- Encloses one side and half the back of a robot's goods bay; one design has to serve left and right.
- Datum: the bay's middle line at mid-height; x sideways, y toward the doors, z up.
- Uprights' inner faces lie at x = 167. M5 screws enter them at y = ±125, z = 0 and ±275.
- The same screws hold floor, shelf and ceiling, whose side flanges lie inside the wall. The bay is 520 mm high between floor and ceiling, and their flanges reach 24 mm beyond that.
- Back: no further than y = −155, except at the middle line, where there is room to y = −160. A display stands beyond.
- A door jamb is fixed inside by three 2.9 mm screws at y = 189, z = 0 and ±220. The wall must end by y = 210, as the rear shell's inside lies at y = 212.
- Goods slide against it with up to 35 N. Hands reach past its front edge.
- 400 a year.

A single U for both sides and the back would have 350 mm legs on a 331 mm base, and the first leg would strike the press while the second was bent. So I split the back at the middle line.

Each half is 1.5 mm 5052 aluminium, with its side against the uprights and its back at y = −142. There a 17 mm flange turns away from the goods, and three M4 screws join it to the opposite half. So the joint doesn't stick out into the bay.

All holes are symmetrical about mid-height, so the same piece turned upside down makes the other side. It is 568 mm high, which covers the 24 mm flanges above and below.

Goods weigh mainly on the screws into the uprights. The wall is clamped between flanges and uprights there, so thin sheet is enough. The front edges are broken by 0.3 mm on both sides for the hands, and then the piece is powder-coated.

The model, in FreeCAD:

```python
"""Bay wall."""

import FreeCAD as App
import Part
from FreeCAD import Vector

FACE_Y = 215
POST = 20
POST_X = 177
POST_Y = 125
BAY_Z = 585
BAY_H = 520
BAY_BACK = -142
BAY_MOUTH = 208
BAY_T = 1.5
PAN_FLANGE = 24
PAN_SCREW = 15
BAY_TOP = BAY_Z + BAY_H
BAY_X = POST_X - POST / 2 - BAY_T
BAY_MIDDLE, BAY_JOINT, BAY_JOINT_SCREW = BAY_Z + BAY_H / 2, 17, 10.5
SHELF_Z = BAY_MIDDLE + PAN_SCREW
BAY_SCREW_Z = (BAY_Z - PAN_SCREW, SHELF_Z - PAN_SCREW, BAY_TOP + PAN_SCREW)
DOOR_R = 20
JAMB_T = 12
JAMB_SCREW_PITCH = 220
HINGE_Y = FACE_Y - DOOR_R
CLEAR = {3: 3.4, 4: 4.5, 5: 5.5}
RIGHT = Vector(1, 0, 0)


def round_corners(shape, radius, corners):
    """Round the upright edges that stand at these x, y places."""
    edges = [e for e in shape.Edges
             if e.BoundBox.ZLength > 1
             and any(abs(e.CenterOfMass.x - x) < 0.01 and abs(e.CenterOfMass.y - y) < 0.01 for x, y in corners)]
    return shape.makeFillet(radius, edges)


def drills(holes, depth=10):
    """Tools for holes along x, each at a place and with a diameter."""
    return [Part.makeCylinder(d / 2, 2 * depth, at - RIGHT * depth, RIGHT) for at, d in holes]


BAY_SEATS = [Vector(POST_X - POST / 2, y, z) for z in BAY_SCREW_Z for y in (-POST_Y, POST_Y)]
JOINT_SEATS = [Vector(BAY_T, BAY_BACK - BAY_JOINT_SCREW, BAY_MIDDLE + k * 220) for k in (-1, 0, 1)]
JAMB_SEATS = [Vector(BAY_X, HINGE_Y - JAMB_T / 2, BAY_MIDDLE + k * JAMB_SCREW_PITCH) for k in (-1, 0, 1)]


def make_bay_wall():
    """One side and half the back; the other half is the same piece upside down.

    z counts from the ground under the robot: the bay's mid-height lies at z = 845. The break of the front edges isn't drawn.
    """
    outside, front = BAY_X + BAY_T, BAY_BACK + BAY_T
    height = BAY_H + 2 * PAN_FLANGE
    points = [
        (0, BAY_BACK - BAY_JOINT),
        (BAY_T, BAY_BACK - BAY_JOINT),
        (BAY_T, BAY_BACK),
        (outside, BAY_BACK),
        (outside, BAY_MOUTH),
        (BAY_X, BAY_MOUTH),
        (BAY_X, front),
        (0, front),
    ]
    section = Part.makePolygon([Vector(x, y, BAY_Z - PAN_FLANGE) for x, y in points + points[:1]])
    wall = Part.Face(section).extrude(Vector(0, 0, height))
    # inside and outside of the two bends
    wall = round_corners(wall, BAY_T, [(BAY_T, BAY_BACK), (BAY_X, front)])
    wall = round_corners(wall, 2 * BAY_T, [(0, front), (outside, BAY_BACK)])
    return wall.cut(drills([(at, CLEAR[5]) for at in BAY_SEATS] + [(at, CLEAR[4]) for at in JOINT_SEATS] + [(at, CLEAR[3]) for at in JAMB_SEATS]))


result = make_bay_wall()
Part.show(result)
```
